Each knee hinge of a powered brace is a flat disc with an arm that sweeps through 122 degrees. The arm leaves through a long opening in the disc's fixed ring, and fingers or trouser cloth could be caught there. Design the guard that closes it. It has to travel with the arm.

Heights are from the disc's mounting face. The fixed base is 50.8 mm across and ends at 3.6 mm. The fixed ring above it is 48.8 mm across, and its opening reaches 9.2 mm. A rim 51.6 mm across begins at 10.9 mm. The arm is 24 mm wide and lies from 3.9 to 8.9 mm.

Up to 55 degrees to either side of the arm's middle, a gap no more than 5 mm high may stay open. There is no load beyond a brush of the hand. Two per brace, 400 a year.

A thin hoop that turns with the arm covers the ring's opening wherever the knee stands, but for the gap that is allowed. The space for it is narrow: 1 mm between the ring's 48.8 mm and the base's 50.8 mm. I make the wall 0.8 mm thick and 50.8 mm outside, flush with the base, which leaves 0.2 mm to the ring. Its edges lie at 3.8 and 10.7 mm, 0.2 mm clear of base and rim.

It is turned from 6061 bar, then milled. A notch 24.1 mm wide, up to 8.9 mm high, fits over the arm and keys the hoop to it; adhesive holds it there. A band 1.8 mm high stays whole above the notch and ties the hoop together.

To either side of the arm the wall is cut away up to 8.1 mm, as far as about 50 degrees, with rounded ends. The gap above the base is then 4.5 mm high, inside what is allowed. Tumbling takes the burrs off.

CAD program (FreeCAD, mm):

```python
"""Disc shroud. The disc's outer wall. It is keyed and bonded on the arm, here called the tongue, and keeps fingers and cloth out of the ring's long opening."""

import math
import FreeCAD as App
import Part
from FreeCAD import Vector

PLAY = 0.05


def polar(radius, angle):
    return radius * math.cos(math.radians(angle)), radius * math.sin(math.radians(angle))


DISC_D = 50.8
DISC_SPLIT = 3.6
BEZEL_FROM = 10.9
SHROUD_T, SHROUD_GAP, SHROUD_SLOT = 0.8, 0.2, (3.8, 6.2, 46)  # the disc's wall turns with the arm; the cut beside the arm: diameter of its round ends, their middle's height, and degrees from the arm's middle to each
GROOVE = (1.9, 3.9)
TONGUE_W = 24
TONGUE_T = 5
RIM_TOP = GROOVE[1] + TONGUE_T

width, middle, angle = SHROUD_SLOT
bottom = DISC_SPLIT + SHROUD_GAP
height = BEZEL_FROM - SHROUD_GAP - bottom
shroud = Part.makeCylinder(DISC_D / 2, height, Vector(0, 0, bottom))
shroud = shroud.cut(Part.makeCylinder(DISC_D / 2 - SHROUD_T, height, Vector(0, 0, bottom)))

for end in (-90 - angle, -90 + angle):
    start = Vector(*polar(DISC_D / 2 - 2 * SHROUD_T, end), middle)
    shroud = shroud.cut(Part.makeCylinder(width / 2, 3 * SHROUD_T, start, Vector(*polar(1, end), 0)))

corners = [Vector(0, 0, 0), Vector(*polar(DISC_D, -90 - angle), 0), Vector(*polar(DISC_D, -90 + angle), 0)]
wedge = Part.Face(Part.makePolygon(corners + corners[:1])).extrude(Vector(0, 0, middle + width / 2))
shroud = shroud.cut(wedge)

tongue_w = TONGUE_W + 2 * PLAY
shroud = shroud.cut(Part.makeBox(tongue_w, DISC_D, RIM_TOP, Vector(-tongue_w / 2, -DISC_D, 0)))

result = shroud.removeSplitter()
Part.show(result)
```
